- Links a drive nut to the clevis that pulls a prosthetic digit. It is the joint a fitter opens to change a finger.
- Clevis: 4.2 mm wide, with 2.00 mm holes and a 2.1 mm gap in its middle.
- Nut: a 2 mm tongue with a 2.1 mm eye, in that gap.
- The joint, fully assembled, slides into a 7 mm bore. The clevis is centred on the bore's axis.
- Must come out sideways with tweezers, between two fingers, and go back unharmed.
- Load: 665 N at rest. The clevis breaks at about 1,150 N, and this part must outlast it.
- 2,500 a year.

Tweezers rule out a press fit, so this is a slip pin: a head at one end and a groove for a 1.5 mm E-clip at the other. The shank is 1.96 mm, which leaves 0.04 mm in the clevis.

Double shear is 665 / (2 × 3.02) = 110 MPa, but bending between the clevis cheeks reaches about 480 MPa, and over 800 MPa when the clevis breaks. That calls for 420 stainless, turned with stock on the shank, hardened and then ground.

The 7 mm bore sets the rest. The head is 3 mm across and only 0.5 mm thick. The shank is 5.5 mm long and ends in a steep cone. A square end would reach 3.54 mm from the bore's axis and scrape; the cone keeps it to 3.42 mm.

The model, in CadQuery:

```python
"""Nut pin. A slip pin with a clip: tweezers take it out, between the fingers."""

import cadquery as cq

CLEVIS_W = 4.2
NUT_PIN_D, NUT_PIN_L, NUT_PIN_HEAD = 1.96, 5.5, (3, 0.5)
CLIP_GROOVE_D = 1.5
CLIP_T = 0.4

NUT_PIN_SECTION = [(0, -NUT_PIN_L), (NUT_PIN_D / 2 - 0.6, -NUT_PIN_L), (NUT_PIN_D / 2, 0.3 - NUT_PIN_L), (NUT_PIN_D / 2, 0), (NUT_PIN_HEAD[0] / 2, 0),
                   (NUT_PIN_HEAD[0] / 2, NUT_PIN_HEAD[1]), (0, NUT_PIN_HEAD[1])]
CLIP_GROOVE = (CLIP_GROOVE_D, -CLEVIS_W - CLIP_T - 0.08, CLIP_T + 0.05)

root, z, wide = CLIP_GROOVE
groove = cq.Workplane("XY", origin=(0, 0, z)).circle(NUT_PIN_D).circle(root / 2).extrude(wide)

result = (
    cq.Workplane("XZ")
    .polyline(NUT_PIN_SECTION)
    .close()
    .revolve(360, (0, 0, 0), (0, 1, 0))
    .cut(groove)
)
```
